Two sealed 6007 bearings (35 x 62 x 14 mm) guide the upright shaft that indexes a tool drum, and this part holds them below a cast deck and centres the gearmotor above it. Measured from the deck's 104 mm square pad, which has a 76 mm bore only 18 mm deep, the bearings lie 16 to 30 and 91 to 105 mm below, a 52 mm locknut turns just above the upper one, a sheet-metal hood with a 77 mm hole is passed at 82 to 85 mm, and the motor's face stands 12 mm above, with a 70 mm pilot 3 mm high and four M8 screws on a 120 mm circle that also has threads in the deck. The shaft is pushed sideways with up to 1.03 kN at 132 mm below the pad; coolant mist is about, and the yearly number is 500.

An 18 mm deep bore can't hold two bearings 75 mm apart, so I hang a flanged tube in it. The push acts 34 mm below the lower bearing's middle, which therefore carries 1.03 × (75 + 34) / 75 = 1.5 kN.

The barrel is turned to 75.96 mm, to fit the deck's bore and pass the hood. That leaves 7 mm of wall round the bearings. Between them the bore narrows to 56 mm, which gives each outer ring a shoulder; one bearing goes in from below and the other from above. 

A recess 4 mm deep centres the motor's pilot. Four 9 mm holes let the motor's screws run through the square flange into the deck, so the housing needs none of its own.

I cast it in iron round a core. From solid, the flange's corners would ask for 141 mm bar, most of it cut away to reach a 76 mm barrel.

CAD program (CadQuery, mm):

```python
"""Index housing. Flanged cartridge for the indexing shaft's two sealed bearings.

z points up along the shaft's axis; the deck's pad lies at z = 225.
"""

from math import radians, tan
import cadquery as cq

DRAFT, STOCK = 1, 3  # degrees from the parting; what is machined off
LEAD_IN = 1  # chamfer at the mouth of a bore
SEAT_GRIP = 0.03  # the outer rings' seats are half of this under size, on the diameter
BASE_TOP = 225
INDEX_BEARING = (35, 62, 14)  # 6007-2RS: bore, outside, width
INDEX_BEARING_Z = (120, 195)
INDEX_HOUSING_D = 76
INDEX_FLANGE = 12
MOTOR_SQUARE = 104
MOTOR_CORNER = 8
MOTOR_PCD = 120
MOTOR_PILOT = 70
MOTOR_Z = BASE_TOP + INDEX_FLANGE

INDEX_NUT_Z = INDEX_BEARING_Z[1] + INDEX_BEARING[2]
HOUSING_SEAT_D, HOUSING_LAND_D, HOUSING_BARREL_D, PILOT_DEPTH = INDEX_BEARING[1] - SEAT_GRIP / 2, 56, INDEX_HOUSING_D - 0.04, 4

seat, land, pilot = HOUSING_SEAT_D / 2, HOUSING_LAND_D / 2, MOTOR_PILOT / 2
foot, lower, upper = INDEX_BEARING_Z[0], INDEX_BEARING_Z[0] + INDEX_BEARING[2], INDEX_BEARING_Z[1]

# The flange keeps its cast, drafted sides; the draft starts at the parting, STOCK above the machined face
inset = STOCK * tan(radians(DRAFT))
flange_size = MOTOR_SQUARE + 0.4 - 2 * inset
flange_outline = cq.Sketch().rect(flange_size, flange_size).vertices().fillet(MOTOR_CORNER - inset)
flange = (
    cq.Workplane("YX", origin=(0, 0, MOTOR_Z))
    .placeSketch(flange_outline)
    .extrude(INDEX_FLANGE, taper=DRAFT)
)

barrel = (
    cq.Workplane("XY", origin=(0, 0, foot))
    .circle(HOUSING_BARREL_D / 2)
    .extrude(BASE_TOP - foot)
    .faces("<Z")
    .edges()
    .chamfer(1)
)

# Bearing seats, the land between them, and the motor's pilot
bore = (
    cq.Workplane("XZ")
    .polyline([
        (0, foot),
        (seat + LEAD_IN, foot),
        (seat, foot + LEAD_IN),
        (seat, lower),
        (land, lower),
        (land, upper),
        (seat, upper),
        (seat, INDEX_NUT_Z),
        (seat + 1, INDEX_NUT_Z + 2),
        (seat + 1, MOTOR_Z - PILOT_DEPTH),
        (pilot, MOTOR_Z - PILOT_DEPTH),
        (pilot, MOTOR_Z - 0.5),
        (pilot + 0.5, MOTOR_Z),
        (0, MOTOR_Z),
    ])
    .close()
    .revolve(360, (0, 0), (0, 1))
)

# Motor bolts
bolt_holes = (
    cq.Workplane("XY", origin=(0, 0, BASE_TOP))
    .polarArray(MOTOR_PCD / 2, 45, 360, 4)
    .circle(9 / 2)
    .extrude(INDEX_FLANGE)
)

result = flange.union(barrel).cut(bore).cut(bolt_holes)
```
